A track idler turns on two sealed 6004 bearings, 20 × 42 × 12 mm, with inner rings 27 mm across outside. One spacer goes between them and an identical one between the outer bearing and an M16 lock nut. A third sits on the 20 mm drive shaft, between a bearing unit and the sprocket's hub, which will follow your length.

The idler's hub is 46 mm deep. From its inboard end come a 3 mm lip, the first bearing, your spacer, the second bearing and a circlip in a 1.85 mm groove, outside which at least 3.8 mm of hub must remain. The circlip leaves a 31 mm opening. The nut must stand clear of the hub's outer face for a spanner.

Allow 15 kN of clamping. Mud can reach the outer ones. With three places on each side we need 600 a year.

One length must suit all three places. In the hub, 46 − 3 − 24 − 1.85 − 3.8 leaves about 13 mm at most. The nut sets the lower limit: two spacers together must be longer than 19 mm, or it sinks into the hub. I choose 12 mm, which stands the nut 5 mm proud.

The outside is 26 mm. That presses on the inner ring alone, which is 27 mm across, and passes through the circlip. The bore is 20.2 mm, to slide over a 20 mm seat.

Three of the four edges are chamfered 0.3 mm, which leaves at least 167 mm² of end face. At 15 kN that is 90 MPa, modest for steel. The lock nut covers less of it: its face is 22.5 mm across at least and the chamfered bore 20.8 mm, so it bears on 58 mm², at 260 MPa. Cold-drawn free-cutting steel yields at about 375 MPa, so the ring holds there too. The part is a plain ring in some number, so it is turned and parted off from cold-drawn free-cutting bar, then zinc plated for the places that mud reaches.

The model, in build123d:

```python
"""Idler spacer."""

from build123d import *

IDLER_SPACER = (20.2, 26, 12)


def outline(points, radii=()):
    """A polygon; radii rounds the corners that it lists as (point, radius)."""
    area = sum(a[0] * b[1] - a[1] * b[0] for a, b in zip(points, [*points[1:], points[0]]))
    with BuildSketch() as sketch:
        Polygon(*(points if area > 0 else points[::-1]), align=None)
        for corner, radius in radii:
            fillet(sketch.vertices().sort_by_distance(corner)[0], radius)
    return sketch.sketch


def half_section(points):
    """A (radius, z) outline, ready to revolve about Z."""
    return Plane.XZ * outline(points)


def ring_section(bore, outside, length, edge=0.3):
    r, big = bore / 2, outside / 2
    return [(big - edge, length), (big, length - edge), (big, edge), (big - edge, 0)], [(r + edge, length), (r, length - edge), (r, 0)]


sizes = IDLER_SPACER

outside, bore = ring_section(*sizes)
with BuildPart() as ring:
    revolve(half_section(outside + bore[::-1]), Axis.Z)

result = ring.part
```
